- Separates the two sides of an air cylinder's piston. Either side may carry 0.15 to 1.0 MPa, 1.5 MPa at proof.
- It sits in a one-piece groove, 54 mm across its floor and 4 mm wide, between lands of 62.2 mm.
- It slides in a polished 63 mm bore at 30 to 800 mm/s over a 100 mm stroke.
- On assembly it enters through a mouth of 64.7 mm that narrows at 20 degrees.
- Greased once, for life. The air is filtered to 40 micrometres and carries no oil.
- The cylinder must still start at 0.15 MPa, so drag should stay below about 50 N.
- -20 to 70 °C.
- One per cylinder, 20,000 a year.

Low drag and sealing both ways pull against each other. A solid block squeezed by 0.5 mm would press hard on the bore, so this seal has a thin waist that folds instead.

It is pressed in nitrile of 70 Shore A, soft enough to stretch over the 62.2 mm land. The foot is 53.6 mm inside, so it grips the 54 mm floor. The outside is 63.6 mm. Between floor and bore there are 4.5 mm, and the free section is 5.0 mm high.

The 1.5 mm waist is offset sideways by 0.9 mm and bends under that squeeze. I estimate 25 to 50 N of drag, to be tested.

Two crowns touch the bore, one facing each side. The 0.4 mm groove between them holds grease. A width of 3.4 mm leaves 0.6 mm in the groove, so pressure can get in beside the seal and press it outward.

The model, in build123d:

```python
"""Piston seal. Compact double-acting seal: a foot, two crowns with a grease groove between them, and a thin, folded waist that presses them lightly on the bore."""

from build123d import *

BORE = 63
SEAL_GROOVE_D = 54
SEAL_W, SEAL_FOOT, SEAL_CROWN, SEAL_WAIST, SEAL_FOLD = 3.4, 1.1, 1.3, 1.5, 0.9
SEAL_STRETCH, SEAL_SQUEEZE, SEAL_GREASE = 0.2, 0.3, 0.4  # at the foot, at the crowns, and the groove between them


def section(points, rounds=(), plane=Plane.XZ):
    """A half section through (radius, height) points; rounds: (point, radius) for each corner that is rounded."""
    with BuildSketch() as half:
        with BuildLine():
            Polyline(*points, close=True)
        make_face()
        for point, radius in rounds:
            fillet(half.vertices().sort_by_distance((*point, 0))[0], radius)
    return plane * half.sketch


inner, outer, w = SEAL_GROOVE_D / 2 - SEAL_STRETCH, BORE / 2 + SEAL_SQUEEZE, SEAL_W / 2
foot, crown = inner + SEAL_FOOT, outer - SEAL_CROWN
upper, lower = ([
    (inner, way * (w - 0.5)), (inner + 0.5, way * w), (foot, way * w),
    (foot, way * SEAL_WAIST / 2), ((foot + crown) / 2, SEAL_FOLD + way * SEAL_WAIST / 2), (crown, way * SEAL_WAIST / 2),
    (crown, way * w), (outer - 0.6, way * w), (outer, way * (w - 0.5)), (outer, way * (w - 1.1)),
] for way in (1, -1))
half = section([*upper, (outer - SEAL_GREASE, 0), *reversed(lower)], [(corner, 0.3) for corner in (*upper, *lower)])
with BuildPart() as seal:
    revolve(half, Axis.Z)

result = seal.part
```
